The controller has to know whether the transfer switch stands at I, O or II, and the motor has to stop there. Three microswitches round the spindle report it, and this cam works them.

Seen from the front, their plungers point at the spindle's axis from below (I), from the left (O) and from above (II). The free tips lie 20.5 mm from the axis. Press the right one by 1.8 mm, never by more than 2.2, and leave the others untouched. The spindle can overrun I and II by 5°. The switch housings begin 23.3 mm from the axis.

The spindle is a hexagon, 17 mm across flats, with a corner pointing left in O. Above the base, the cam's seat starts at 3.3 mm and a sleeve stands on the cam at 18.3 mm. The plungers are 3.2 mm thick, centred at 5.15 mm.

Yearly need is 600; the air reaches 55 °C.

One lobe serves all three switches, because they stand 90° apart, as the positions do.

The plain part of the cam has a radius of 20 mm, 0.5 mm clear of the free plungers. The lobe reaches 22.3 mm, which presses a plunger by 1.8 mm and passes the housings with 1 mm to spare. It is an arc of 14 mm radius, so 5° of overrun changes the press by less than 0.1 mm. About 30° from its peak it has let go, long before the next switch. The arc itself leads the plunger up and down without a step. Hollows of 7.5 mm radius join it to the plain part; they end 0.2 mm short of the free tips and never touch them.

The lobe lies over a corner of the hexagon, and the bore is 17.1 mm across flats to slide on. At 15 mm thick the cam also fills the space up to the sleeve, so no separate spacer is needed.

Acetal slides on the plungers without grease, and the load is only their light springs. At 600 a year it is milled from flat bar and broached.

The part in OpenSCAD (millimetres):

```openscad
// Limit cam, seen from the front with the spindle in O.
// z = 0 is the cam's seat, 3.3 mm above the base.

$fn = 192;

HEX_AF = 17;
SLIP_FIT = 0.1;
VALLEY_R = 7.5;
LIMIT_CAM_R = 20;
LIMIT_CAM_T = 15;
LIMIT_LOBE_R = 14;
LIMIT_GAP = 0.5;
LIMIT_PRESS = 1.8;

// Broached to slide onto the spindle.
module hexagon_bore() {
    circle(r = (HEX_AF + SLIP_FIT) / 2 / cos(30), $fn = 6);
}

module cam() {
    linear_extrude(height = LIMIT_CAM_T)
        difference() {
            offset(r = -VALLEY_R)
                union() {
                    circle(r = LIMIT_CAM_R + VALLEY_R);
                    translate([LIMIT_LOBE_R - LIMIT_CAM_R - LIMIT_GAP - LIMIT_PRESS, 0])
                        circle(r = LIMIT_LOBE_R + VALLEY_R);
                }
            hexagon_bore();
        }
}

cam();
```
